- Job: the upper half of a clamp that carries a drone's motor plate on a round arm tube. Three such clamps stand along each arm.
- Datum: the tube's axis, with z up and y across.
- Tube: carbon, 50 mm outside.
- Plate: its underside lies at z = 29. Two countersunk M4 × 16 screws come down through it at y = ±29.5, with their heads flush at z = 35.
- Lower clamp half: two M4 × 30 screws rise through it at y = ±29.5, from head seats at z = −17.
- Room: a guard opening 13 mm along the tube and 69 mm across it.
- Load: up to 1,700 N away from the tube. That is 590 N of thrust, plus 50 N·m of tilting shared with a clamp 45 mm away.
- Rain and constant vibration.
- 3,600 a year.

The plate pulls this piece up and the lower half holds it down, both on the same two lines. I therefore tap one M4 hole right through at y = ±29.5 and let both screws use it. The lower screw ends at z = 13 and the upper at z = 19, so they never meet.

The piece is milled from 6061-T6 as a plain profile, 12 mm thick and 68 mm wide, which passes the guard opening. At 1,700 N each lower screw takes 850 N, or 97 MPa on 8.8 mm².

The flat top at z = 29 leaves 4 mm of metal over the tube. Beside each thread 2.5 mm remains toward the tube and 2.5 mm toward the outside, so the width is no more than the screws need. The bore is cut to the tube's 50 mm. The lower face stops 0.25 mm above the axis, so that the clamp grips the tube before the halves can touch.

The part in build123d (millimetres):

```python
"""Tube saddle."""

from build123d import *

TUBE_D = 50
CLAMP_W, CLAMP_T, CLAMP_H, CLAMP_GAP, CLAMP_SCREW = 68, 12, 29, 0.25, 29.5
HIGH = (Align.CENTER, Align.CENTER, Align.MAX)


def hole(points, *steps, plane=Plane.XY, lead=0):
    """Holes down from the plane at each point; a step is (diameter, depth), and lead chamfers the mouth."""
    with Locations(*(plane.location * Pos(*p) for p in points)):
        for d, depth in steps:
            Cylinder(d / 2, depth, align=HIGH, mode=Mode.SUBTRACT)
        if lead:
            Cone(steps[0][0] / 2 - 0.2, steps[0][0] / 2 + lead, lead + 0.2, align=HIGH, mode=Mode.SUBTRACT)


CLAMP_HOLES = [(0, s * CLAMP_SCREW) for s in (1, -1)]

with BuildPart() as part:
    with BuildSketch(Plane.YZ):
        with Locations((0, CLAMP_GAP)):
            Rectangle(CLAMP_W, CLAMP_H - CLAMP_GAP, align=(Align.CENTER, Align.MIN))
        Circle(TUBE_D / 2, mode=Mode.SUBTRACT)
    extrude(amount=CLAMP_T / 2, both=True)
    hole(CLAMP_HOLES, (4, CLAMP_H), plane=Plane.XY.offset(CLAMP_H))

result = part.part
```
